The thumb drives this front half of a pipette's head casing 5.5 mm down over a fixed frame to push used tips off. In millimetres from the neck's axis, the seam plane and the band's top edge (121 wide, 8.5 deep), the frame is 108 wide, 5 deep and 41.5 high, but 50.5 over the middle 25, where it must stop the casing after 6 and carries a spring, 14.4 across, that lifts the sleeve; the rear half, 51 high at its ends and 58.5 in the middle, has a rebate 0.85 in and 1 deep, and its screws (2.2) reach 6.2 past the seam at ±56.6, 4 up, through the band's lugs, and ±19, 53.5 up. A sleeve, 19.2 across with six grooves 4.6 wide and 0.95 deep, one facing forward, and a 20.6 flange from 59 to 60.6 up, must lift and turn with the casing and loads this half with 12.5 N; 5,000 a year, wiped with 70% ethanol.

I mould this in PC-ABS with 1.6 mm walls; ethanol wiping is to be tested. If all 12.5 N left at the two ends, a wall 50 mm high would see 6.25 × 60.5 / (1.6 × 50² / 6) = 0.6 MPa.

The face lies 8.5 mm from the seam, flush with the band and 1.9 mm clear of the frame. The sleeve's flange has a radius of 10.3 mm, so a half-round collar swells out of the face to 11.7 mm. Its groove holds the flange, three teeth key the sleeve, and the 2.5 mm ledge below meets the frame after 6 mm. The outer teeth are trimmed to pass the sleeve's ribs as the cover closes. All of this opens toward the seam, so the mould needs no slides.

Four bosses have 1.75 mm pilots, 6.8 mm deep, which leaves 0.6 mm beyond the screws. The lower two clear the frame's ends by 0.3 mm. A lip 0.7 mm thick and 0.9 mm high enters the rebate and lines up the halves.

CAD program (build123d, mm):

```python
"""Front cover."""

from functools import cache
from math import radians, tan
from build123d import *

def row(count, pitch):
    return [pitch * (i - (count - 1) / 2) for i in range(count)]


DRAFT = 0.6
PILOT_D = 1.75
CLEAR_D = 2.4
BOSS_D = 4.6
WELL_D = 4.6
WELL_BOSS_D = 7
LIP_INSET, LIP_H, LIP_PLAY = 0.9, 0.9, 0.05  # the casing's halves overlap at their seam
COVER_TRAVEL = 6
FRAME_TOP = 50.5
SLEEVE_R = 9.6
SLEEVE_FOOT = 59
SLEEVE_FLANGE = 1.6
GROOVES = 6
GROOVE_W = 4.6
COVER_HALF, COVER_SIDE, COVER_TOP, COVER_CORNER, COVER_EDGE, COVER_WALL, COLLAR_TOP = 60.5, 51, 58.5, 7.5, 4.5, 1.6, 62.2
COLLAR_FLANK = [(7.2, 25), (11.4, 48), (11.7, COLLAR_TOP)]  # radius, height
COVER_CROWN = {"front": (8.5, 0), "rear": (13.5, 5)}  # depth in the middle, and its fall to the ends
LUG_X, LUG_Z, LUG_T, COVER_SEAT = 56.6, 4, 2, 6.8
COVER_SCREWS = [(x * way, z) for x, z in ((LUG_X, LUG_Z), (19, 53.5)) for way in (1, -1)]
CUT, KEEP = Mode.SUBTRACT, Mode.INTERSECT


def turned(*points):
    """An outline of (r, z) points, turned about Z."""
    with BuildPart() as part:
        with BuildSketch(Plane.XZ):
            Polygon(*points, align=None)
        revolve()
    return part.part


def peg(d, start, end, draft=DRAFT):
    """A round boss or hole along Z, d across at start, that narrows toward end."""
    return turned((0, start), (d / 2, start), (d / 2 - abs(end - start) * tan(radians(draft)), end), (0, end))


def pad(width, length, start, end, corner=0, draft=DRAFT):
    """A rectangular block or pocket along Z that narrows from start toward end."""
    with BuildPart() as part:
        with BuildSketch(Plane.XY.offset(start)):
            RectangleRounded(width, length, corner) if corner else Rectangle(width, length)
        extrude(amount=end - start, taper=draft)
    return part.part


def crown(which, inset, half, way=1):
    """The line across a cover's face, with its depth along y."""
    depth, fall = COVER_CROWN[which]
    ends = [(x, way * (depth - fall - inset)) for x in (half, -half)]
    return Edge.make_three_point_arc(ends[0], (0, way * (depth - inset)), ends[1]) if fall else Edge.make_line(*ends)


def cover_outline(inset):
    half, side = COVER_HALF - inset, COVER_SIDE - inset
    with BuildSketch() as outline:
        with BuildLine():
            top = ThreePointArc((half, side), (0, COVER_TOP - inset), (-half, side))
            Polyline(top @ 1, (-half, -20), (half, -20), top @ 0)
        make_face()
        fillet(outline.vertices().group_by(Axis.Y)[-1], COVER_CORNER - inset)
    return outline.sketch


def cover_lip(play=0):  # the front cover's lip or, with play, its rebate in the rear cover
    with BuildPart() as lip:
        with BuildSketch():
            add(cover_outline(LIP_INSET - play))
            add(cover_outline(COVER_WALL + 2 * play), mode=CUT)
            Rectangle(26 - 4 * play, 200, mode=CUT)
            with Locations((0, 2 * LUG_Z - 2 * play)):
                Rectangle(200, 50, align=(Align.CENTER, Align.MAX), mode=CUT)
        extrude(amount=LIP_H + 2 * play if play else -LIP_H)
    return lip.part


@cache
def cover_body(which, inset=0):
    """A cover as a solid, with its height along y and its depth along z; it runs on past its open lower edge."""
    with BuildPart() as collar:  # it runs out down the face
        with BuildSketch():
            with BuildLine():
                flank = Spline([(r - inset, height) for r, height in COLLAR_FLANK])
                Polyline(flank @ 1, (0, COLLAR_TOP), (0, COLLAR_FLANK[0][1]), flank @ 0)
            make_face()
        revolve(axis=Axis.Y, revolution_arc=-180)
    with BuildPart() as body:
        add(cover_outline(inset))
        extrude(amount=15, taper=1)
        with BuildSketch(Plane.XZ):
            with BuildLine():
                add(face := crown(which, inset, COVER_HALF + 0.5))
                Polyline(face @ 1, (-COVER_HALF - 0.5, -1), (COVER_HALF + 0.5, -1), face @ 0)
            make_face()
        extrude(amount=70, both=True, mode=KEEP)
        fillet(body.faces().sort_by(Axis.Z)[-1].edges().filter_by(lambda e: e.center().Y > -15), COVER_EDGE - inset)
        add(collar.part)
        if not inset:
            fillet(body.edges(Select.NEW).filter_by(lambda e: e.center().Z > 0.5), 3)
    return body.part


which = "front"

rear, stop, flange = which == "rear", FRAME_TOP + COVER_TRAVEL, SLEEVE_FOOT + SLEEVE_FLANGE
with BuildPart() as room:
    add(cover_body(which, COVER_WALL))
    with Locations(Rot(-90, 0, 0)):
        add(peg(23, stop, COLLAR_TOP + 1, 0), mode=CUT)
    for x, y in COVER_SCREWS:
        lower = y == LUG_Z
        with Locations(Pos(x, y) * Rot(0, 0, (0 if x > 0 else 180) if lower else 90)):
            with Locations((2, 0)):
                add(pad(BOSS_D + 4, BOSS_D, LUG_T * (rear and lower), 15, 2.2, -DRAFT), mode=CUT)
                if rear:
                    add(pad(WELL_BOSS_D + 4, WELL_BOSS_D, COVER_SEAT - 1.6, 15, 3.4, -DRAFT), mode=CUT)
with BuildPart() as teeth:  # the collar reaches into the sleeve's grooves and keys it
    with Locations(*(Rot(0, turn, 0) * Pos(0, (flange + 0.1 + COLLAR_TOP) / 2) for turn in row(GROOVES // 2, 360 / GROOVES))):
        add(pad(GROOVE_W - 0.2, COLLAR_TOP - flange - 0.1, SLEEVE_R - 0.85, SLEEVE_R + 0.5, draft=0))
    with Locations((5.1, flange), (-5.1, flange)):  # the outer teeth pass the ribs as the cover goes on
        Box(4, 6, 30, mode=CUT)
with BuildPart() as cover:
    add(cover_body(which))
    add(room.part, mode=CUT)
    split(bisect_by=Plane(Rot(-90 - DRAFT, 0, 0)))
    add(cover_lip(LIP_PLAY * rear), mode=CUT if rear else Mode.ADD)
    with Locations(Rot(-90, 0, 0)):  # a groove takes the sleeve's flange
        add(turned((0, stop - 1), (7.7, stop - 1), (7.7, SLEEVE_FOOT), (SLEEVE_R + 0.8, SLEEVE_FOOT), (SLEEVE_R + 0.8, flange + 0.1),
                   (SLEEVE_R + 0.1, flange + 0.1), (SLEEVE_R + 0.1, COLLAR_TOP + 1), (0, COLLAR_TOP + 1)), mode=CUT)
    add(teeth.part)
    with Locations(*COVER_SCREWS):
        add([peg(CLEAR_D, 0, 15, -DRAFT), peg(WELL_D, COVER_SEAT, 15, -DRAFT)] if rear else peg(PILOT_D, 0, 6.8), mode=CUT)

result = cover.part
```
